This gear sits on a servo motor's shaft and turns the swivel wheel of a robot arm. The motor hangs shaft down. Heights are from the shaft's end, upward.

- Shaft: 35 mm diameter, 79 mm long to the motor's face, with a key 10 mm wide standing 3 mm proud, and an M8 thread in its end.
- Wheel: 84 teeth, module 2.5, 20° pressure angle, between 2 and 26 mm up. Its axis is 140 mm away.
- The motor is lowered with the gear on it through a 106 mm opening.
- Torque: 20 N m rated and 50 N m peak, in both directions.
- Speed: up to 3,490 rpm.
- Runs in grease. The gear mustn't creep or rattle on the shaft.
- Yearly need: 600.

A centre distance of 140 mm at module 2.5 leaves 112 teeth for the pair, so this gear has 28. Its tip diameter is 75 mm, which passes the 106 mm opening. The toothed part is 28 mm wide and overhangs the wheel by 2 mm on each side, so small errors in height don't shorten the contact.

The peak torque puts 50 / 0.035 = 1,430 N on the teeth. Over 24 mm that is about 70 MPa at the root, so wear decides the material: 42CrMo4, turned and hobbed, with induction-hardened teeth. They are thinned by 0.12 mm for backlash.

Above the teeth a 58 mm hub makes the bore 48 mm long. An M8 set screw in it, a quarter turn from the broached keyway, presses the gear against the shaft and takes out the rattle. About 8 mm of hub remains over the keyway.

The model, in CadQuery:

```python
"""Swivel pinion."""

import math
import cadquery as cq

LEAD = 0.5
KEYS = {10: (3, 3, 1.8, 12), 19: (6, 6, 3.5, 40), 25: (8, 5, 3.1, 14), 35: (10, 8, 5, 28), 50: (14, 6, 4, 22)}


def polar(r, angle, centre=(0, 0)):
    return centre[0] + r * math.cos(math.radians(angle)), centre[1] + r * math.sin(math.radians(angle))


MODULE = 2.5
PINION_TEETH = 28
WHEEL_W = 24
BACKLASH = 0.12


def keyway_top(d):
    return d / 2 + KEYS[d][1] - KEYS[d][2] + 0.2


def spur_teeth(blank, teeth, start, end):
    """Cuts involute teeth of 20 degrees into a blank; a tooth lies on +x."""
    pitch_r = MODULE * teeth / 2
    base_r, root_r, tip_r = pitch_r * math.cos(math.radians(20)), pitch_r - 1.25 * MODULE, pitch_r + MODULE + 0.2

    def roll(r):
        a = math.acos(min(base_r / r, 1))
        return math.degrees(math.tan(a) - a)

    def half(r):
        return 90 / teeth - math.degrees(BACKLASH / 2 / pitch_r) + roll(pitch_r) - roll(r)

    low = max(base_r, root_r + 0.3)
    right, left = [
        [polar(r, s * (180 / teeth - half(r))) for r in (root_r, low, (low + tip_r) / 2, tip_r)] for s in (-1, 1)
    ]
    gap = (
        cq.Workplane("XY", origin=(0, 0, start))
        .moveTo(*right[0])
        .lineTo(*right[1])
        .threePointArc(right[2], right[3])
        .lineTo(*left[3])
        .threePointArc(left[2], left[1])
        .lineTo(*left[0])
        .close()
        .extrude(end - start)
    )
    for k in range(teeth):
        blank = blank.cut(gap.rotate((0, 0, 0), (0, 0, 1), (k + 0.5) * 360 / teeth))
    return blank


def swivel_pinion_blank():
    tip = MODULE * (PINION_TEETH + 2)
    return (
        cq.Workplane("XY")
        .circle(tip / 2)
        .extrude(WHEEL_W + 4)
        .edges("%CIRCLE")
        .chamfer(LEAD)
        .faces(">Z")
        .workplane()
        .circle(58 / 2)
        .extrude(20)
        .faces(">Z")
        .workplane()
        .hole(35)
        .faces(">Z")
        .edges()
        .chamfer(LEAD)
        .faces("<Z")
        .edges(cq.selectors.RadiusNthSelector(0))
        .chamfer(LEAD)
    )


pinion = swivel_pinion_blank()

# keyway toward +x
keyway = cq.Workplane("XY").box(keyway_top(35), KEYS[35][0], WHEEL_W + 24, centered=(False, True, False))
pinion = pinion.cut(keyway)

# M8 tapped hole from +y into the bore
tapped = cq.Workplane("XZ", origin=(0, 29, WHEEL_W + 15)).circle(8 / 2).extrude(13)
pinion = pinion.cut(tapped)

pinion = spur_teeth(pinion, PINION_TEETH, 0, WHEEL_W + 4)

result = pinion
```
